A test station of 1,240 kg stands on a welded base. This member closes the base at the rear and carries two castors. Datum: midway along it; x along it, y toward the inside, z up.

- Fits between two side members 1,380 mm apart, 80 mm high, flush with them above and below; its outer face is at y = −60.
- Above: a 40 mm wide cabinet sill, centred at y = −40, with M8 screws at x = ±200 and ±640.
- Above: two rack feet, M8, at x = −53 and −527, y = 38; 25 kg in all.
- Below: two castor plates, 70 mm square, centred at x = ±555, y = 15, with four M8 screws on a 50 mm square. Allow 6.1 kN upward at each, since on an uneven floor only two of the station's four castors may carry.
- The screws are reached from outside only.
- Indoors; 30 a year.

The castors set the load. Each pushes up 135 mm from a welded end, so the bending moment is at most 6,100 × 135 = 824 N m.

A 120 × 80 × 8 rectangular tube in S235 takes that at about 14 MPa, with the screw holes deducted. Its 80 mm height matches the side members, and its 120 mm width holds both the sill at the outer edge and the castor plates further in.

The lower wall sets the thickness. The castor plates press on it between the tube's sides, which would stand 110 mm apart with 5 mm walls. Taken as a strip that rests on them, such a wall would get 106 N m from each castor, borne by some 130 mm of its length: 6 × 106,000 / (130 × 5²) = 196 MPa. A wheel that has swivelled to one side adds to that, and S235 yields at 235 MPa, so too little would be left for rolling over a threshold. With 8 mm walls the sides stand 104 mm apart, and the strip gets 96 N m. Two screw holes leave 114 mm of its length: 6 × 96,000 / (114 × 8²) = 79 MPa. Even if a swivelled wheel left only half of that length to bear the load, it would be 158 MPa. The front member carries the other two castors, so its designer is asked for the same 8 mm wall.

It is sawn square to 1,380 mm, drilled in a jig, tapped, welded and powder coated. Nobody can hold a nut inside a closed tube, but an 8 mm wall gives an M8 a thread as long as its diameter. So all 14 screw places are tapped M8 through the wall: six above and eight below. The threads are plugged for the coat.

The part in build123d (millimetres):

```python
"""Base rear."""

from build123d import *

SKIN = 840
FRAME = 810
PROUD = SKIN - FRAME
GAP = 3
SKIRT, BASE_W, BASE_H, BASE_WALL = 140, 120, 80, 8  # the castors press on the wall between the tube's sides
BASE_TOP, BASE_Z = SKIRT + BASE_H, SKIRT + BASE_H / 2
BASE_MID, BASE_IN = FRAME - BASE_W / 2, FRAME - BASE_W
BEAM = 80
CROSS_Y = 470
LEG_Y = 220
CASTER_X = 555
CASTER_Y = 735
CASTER_BOLT = 25
ANCHOR_Y = 570
ANCHOR_BOLT = 32
POST = 40
POST_WIDE = 80
POST_MID = FRAME - POST / 2
CORNER_Y = FRAME - POST_WIDE / 2
SIDE_SILL_SCREWS, END_SILL_SCREWS = (-620, -340, 0, 340, 620), (-640, -200, 200, 640)
OPENING = 370
FRONT_BAND, SIDE_BAND = (835, 880), (1195, 1235)
FRONT_RAIL = FRONT_BAND[0]
FRONT_BAND_SCREWS, SIDE_BAND_SCREWS, TRIM_SCREWS = (-650, -250, 250, 650), (-600, -200, 200, 600), (450, 1100, 1650)
CURTAIN_SCREWS = (290, 1130)
MUTING_OUTER = 112
MUTING_INNER = 130
MUTING_SCREWS = (-10, 10)
ROOF_RAIL_W = 25
HOOD_LINE = 600
ROOF_SEAM = 290
ROOF_SCREW_IN = 60
OUTER_SIDE_DOOR = (400, 768)
LOWER_HINGES, UPPER_HINGES, SIDE_HINGES = (300, 700), (1030, 1785), (1340, 1830)
HINGE_SCREWS = (-15, 15)
SWITCH_SCREWS = (-20, 20)
END_SWITCH, SIDE_SWITCHES = 80, (320, 450)
KEY_HINGE_U = 190
DESK_BOX_Z = (925, 1478)
HATCH_Z = 1087
COVER_SCREW = (180, 111)
SIDE_PANEL = (OPENING, OUTER_SIDE_DOOR[1]), (SKIRT, SIDE_BAND[0] - GAP)
SCREW_IN = 20
PANEL_SCREWS_Y = SIDE_PANEL[0][0] + SCREW_IN, SIDE_PANEL[0][1] - SCREW_IN
PANEL_SCREWS_Z = SIDE_PANEL[1][0] + SCREW_IN, SIDE_PANEL[1][1] - SCREW_IN
CHEEK_SCREWS_Y = (21, 580)
HOOD_X = 405
RIB_U = 355
COLUMN = 100
PANEL_Z = 550
PANEL_SCREW_V = 220
DIN_V = (125, -85)
DUCT_V = (220, 30, -205)
DIN_SCREWS = (-390, 0, 390)
TRUNK_Z = 1110
TRUNK_Y = 25
LEG_TRUNK_Z = 250
RACK_X = 290
RACK_W = 510
RACK_Y = (400, 740)
RACK_UNIT = 44.45
RACK_HOLE_X = 232.5
RACK_FIRST = BASE_TOP + 20
RACK_FEET_X, RACK_FEET_Y = (RACK_X - 237, RACK_X + 237), (CROSS_Y, 712)
RACK_UNITS = {"Computer": (0, 4), "Withstand tester": (4, 3), "Resistance meter": (7, 2), "Multimeter": (9, 2)}  # first unit, units
X, Y, Z = Vector(1, 0, 0), Vector(0, 1, 0), Vector(0, 0, 1)
CUT, ON_BASE = Mode.SUBTRACT, (Align.CENTER, Align.CENTER, Align.MIN)
SIGNS = (-1, 1)


def mid(span):
    return (span[0] + span[1]) / 2


def size(span):
    return span[1] - span[0]


def corners(x, y, z=0):
    return [(i * x, j * y, z) for i in SIGNS for j in SIGNS]


def at(point, z=Z, x=None):
    return Plane(Vector(point), x_dir=x, z_dir=z).location


def rods(d, points, way, length, mode=Mode.ADD):
    with Locations(*[at(p, way) for p in points]):
        Cylinder(d / 2, length, align=ON_BASE, mode=mode)


def holes(d, points, way, depth):
    """Holes from each point along a way; a tapped one is at its major diameter."""
    rods(d, points, way, depth, CUT)


NUTS = {}  # each piece's rivet nuts or tapped holes: thread, places on its outside, way in


def tapped_holes(name, wall):
    for d, points, way in NUTS[name]:
        holes(d, points, way, wall)


def mirrored_nuts(name):
    return [(d, [(-x, y, z) for x, y, z in points], Vector(-way.X, way.Y, way.Z)) for d, points, way in NUTS[name]]


def tube(axis, w, h, wall, span):
    """Rectangular tube along an axis, w along the next axis and h along the one after."""
    with BuildSketch({"X": Plane.YZ, "Y": Plane.ZX, "Z": Plane.XY}[axis].offset(span[0])) as sketch:
        RectangleRounded(w, h, 1.5 * wall)
        RectangleRounded(w - 2 * wall, h - 2 * wall, 0.5 * wall, mode=CUT)
    extrude(sketch.sketch, size(span))


NUTS["Base side"] = [
    (8, [(POST_MID - BASE_MID, y, BASE_H / 2) for y in SIDE_SILL_SCREWS], -Z),
    (12, [(BASE_W / 2, s * ANCHOR_Y + k * ANCHOR_BOLT, 0) for s in SIGNS for k in SIGNS], -X),
    (6, [(BASE_W / 2, s * y, PANEL_SCREWS_Z[0] - BASE_Z) for s in SIGNS for y in PANEL_SCREWS_Y], -X),
]
NUTS["Base front"] = [
    (8, [(x, BASE_MID - POST_MID, BASE_H / 2) for x in END_SILL_SCREWS], -Z),
    (8, [(s * CASTER_X + x, BASE_MID - CASTER_Y + y, -BASE_H / 2) for s in SIGNS for x, y, _ in corners(CASTER_BOLT, CASTER_BOLT)], Z),
]
NUTS["Base rear"] = [*NUTS["Base front"], (8, [(-x, BASE_MID - RACK_FEET_Y[1], BASE_H / 2) for x in RACK_FEET_X], -Z)]
NUTS["Cross member"] = [(8, [(x, 0, BEAM / 2) for x in RACK_FEET_X], -Z)]
NUTS["Leg"] = [(4, [(s * BEAM / 2, 0, LEG_TRUNK_Z - BASE_TOP)], -s * X) for s in SIGNS]


def pairs(places, offsets):
    return [p + k for p in places for k in offsets]


NUTS["Corner post right"] = [
    (5, [(-POST / 2, CORNER_Y - POST_MID, z) for z in pairs(LOWER_HINGES + UPPER_HINGES, HINGE_SCREWS)], X),
    (5, [(0, POST_WIDE / 2, z) for z in pairs(SIDE_HINGES, HINGE_SCREWS)], -Y),
    (6, [(POST / 2, CORNER_Y - PANEL_SCREWS_Y[1], PANEL_SCREWS_Z[1])], -X),
]
NUTS["Corner post left"] = mirrored_nuts("Corner post right")
NUTS["Opening post"] = [(6, [(POST / 2, 0, PANEL_SCREWS_Z[1])], -X), (5, [(-POST / 2, 0, z) for z in CURTAIN_SCREWS], X)]
NUTS["Hinge post"] = [(5, [(0, s * POST_WIDE / 2, z) for z in pairs(SIDE_HINGES, HINGE_SCREWS)], -s * Y) for s in SIGNS]
NUTS["Side rail"] = [
    (4, [(0, y, -POST / 2) for y in pairs((-MUTING_OUTER, MUTING_OUTER), MUTING_SCREWS)], Z),
    (4, [(x, s * MUTING_INNER, POST / 2) for s in SIGNS for x in MUTING_SCREWS], -Z),
]
NUTS["End rail"] = [(4, [(x, 0, -POST / 2) for x in pairs((-END_SWITCH, END_SWITCH), SWITCH_SCREWS)], Z)]
NUTS["Side header"] = [
    (6, [(POST / 2, s * y, 0) for s in SIGNS for y in CHEEK_SCREWS_Y], -X),
    (4, [(0, s * y, -POST / 2) for s in SIGNS for y in pairs(SIDE_SWITCHES, SWITCH_SCREWS)], Z),
]
NUTS["End header"] = [
    (4, [(s * x, 0, -POST / 2) for s in SIGNS for x in pairs([END_SWITCH], SWITCH_SCREWS)], Z),
    (4, [(s * x, 0, POST / 2) for s in SIGNS for x in pairs([HOOD_X - RIB_U], SWITCH_SCREWS)], -Z),
]
ROOF_TRAYS = [(-HOOD_LINE + ROOF_RAIL_W + 1, -ROOF_SEAM - 1), (1 - ROOF_SEAM, ROOF_SEAM - 1), (ROOF_SEAM + 1, HOOD_LINE - ROOF_RAIL_W - 1)]
ROOF_SCREWS_Y = [y for a, b in ROOF_TRAYS for y in (a + ROOF_SCREW_IN, b - ROOF_SCREW_IN)]
NUTS["Roof rail"] = [
    (6, [(ROOF_RAIL_W / 2, s * y, 0) for s in SIGNS for y in CHEEK_SCREWS_Y], -X),
    (5, [(-ROOF_RAIL_W / 2, y, 0) for y in ROOF_SCREWS_Y], X),
]
NUTS["Corner trim"] = [(5, [(-PROUD / 2, 0, z) for z in TRIM_SCREWS], X)]
NUTS["End band"] = [(5, [(x, PROUD / 2, FRONT_RAIL + POST / 2 - mid(FRONT_BAND)) for x in FRONT_BAND_SCREWS], -Y)]
NUTS["Side band"] = [(5, [(-PROUD / 2, y, 0) for y in SIDE_BAND_SCREWS], X)]
NUTS["Desk box"] = [(4, [(u, v + HATCH_Z - mid(DESK_BOX_Z), 0) for u, v, _ in corners(*COVER_SCREW)], -Z)]
NUTS["Flap hinge rail"] = [(5, [(u, POST / 2, 0) for u in pairs((-KEY_HINGE_U, KEY_HINGE_U), HINGE_SCREWS)], -Y)]
NUTS["Flap catch rail"] = [(4, [(u, -POST / 2, 0) for u in SWITCH_SCREWS], Y)]
NUTS["Column"] = [(6, [(0, -COLUMN / 2, PANEL_Z + s * PANEL_SCREW_V) for s in SIGNS], Y)]
NUTS["Column ducts"] = [(4, [(-COLUMN / 2, y, TRUNK_Z + z) for y, z, _ in corners(TRUNK_Y, LEG_Y)], X)]
NUTS["Electrical panel"] = [(4, [(u, v, 0) for u in DIN_SCREWS for v in DIN_V + DUCT_V], -Z)]


def rack_holes(name):
    """Heights of a unit's ear screws above its lower edge."""
    return 6.35, RACK_UNITS[name][1] * RACK_UNIT - 6.35


RACK_SCREWS_V = [RACK_FIRST - BASE_TOP + first * RACK_UNIT + v for name, (first, _) in RACK_UNITS.items() for v in rack_holes(name)]
NUTS["Rack side right"] = [(5, [(size(RACK_Y), v, RACK_HOLE_X - RACK_W / 2) for v in RACK_SCREWS_V], -X)]
NUTS["Rack side left"] = mirrored_nuts("Rack side right")

with BuildPart() as piece:
    tube("X", BASE_W, BASE_H, BASE_WALL, (-BASE_IN, BASE_IN))
    tapped_holes("Base rear", BASE_WALL)

result = piece.part
```
